Spring cans help a robot's arm carry its weight. Each end of a can has an eye with a spherical bearing, which sits on a fixed pin and pulls across it with up to 16.5 kN. We need the part that closes the pin's end.

- It holds the bearing's inner ring on the pin. Taking the ring's outer face as zero, the 40 mm pin ends 0.5 mm below it, with an M16 thread in its middle. The screw's head is 24 mm wide.
- If the bearing breaks up, the eye must still not leave the pin. Its bore is 62 mm, and its face lies 3 mm below zero on one end of the can and 6 mm on the other.
- The eye must stay free to swing and to tilt slightly.
- The pull goes through the pin, not through this part.
- Indoors, among dust and oil mist; 6,000 a year.

The brief asks for a retainer that is also a safety catch, and a plain disc gives both.

Its diameter follows from the failure case. The eye's bore is 62 mm, so a disc of 72 mm overlaps it by 5 mm all round, and the eye can't slip over it. In normal use the disc touches only the inner ring, because the pin ends 0.5 mm short. The eye stays at least 3 mm away and can tilt.

The hole is 17.5 mm for the M16 screw. I choose 6.35 mm plate. Between the screw's head and the ring it stays flat up to about 11 kN, so the screw is tightened to only 30 N m, which gives about 9 kN, and is held by threadlocker. The usual torque for an M16 screw gives 80 kN or more, and would dish the disc onto the pin's end. Since the spring's pull doesn't pass through it, S235 is strong enough. Laser cutting makes outline and hole together; the disc is then tumbled and painted.

The model, in CadQuery:

```python
"""Eye washer."""

import cadquery as cq

CLEAR = {3: 3.4, 4: 4.5, 5: 5.5, 6: 6.6, 8: 9, 10: 11, 12: 13.5, 16: 17.5, 20: 22}

# wider than the bearing, so that the eye can't leave it
END_WASHER_BORE = CLEAR[16]
END_WASHER_OUTSIDE = 72
END_WASHER_WIDTH = 6.35


def make_eye_washer():
    return (
        cq.Workplane("XY")
        .circle(END_WASHER_OUTSIDE / 2)
        .circle(END_WASHER_BORE / 2)
        .extrude(END_WASHER_WIDTH)
    )


result = make_eye_washer()
```
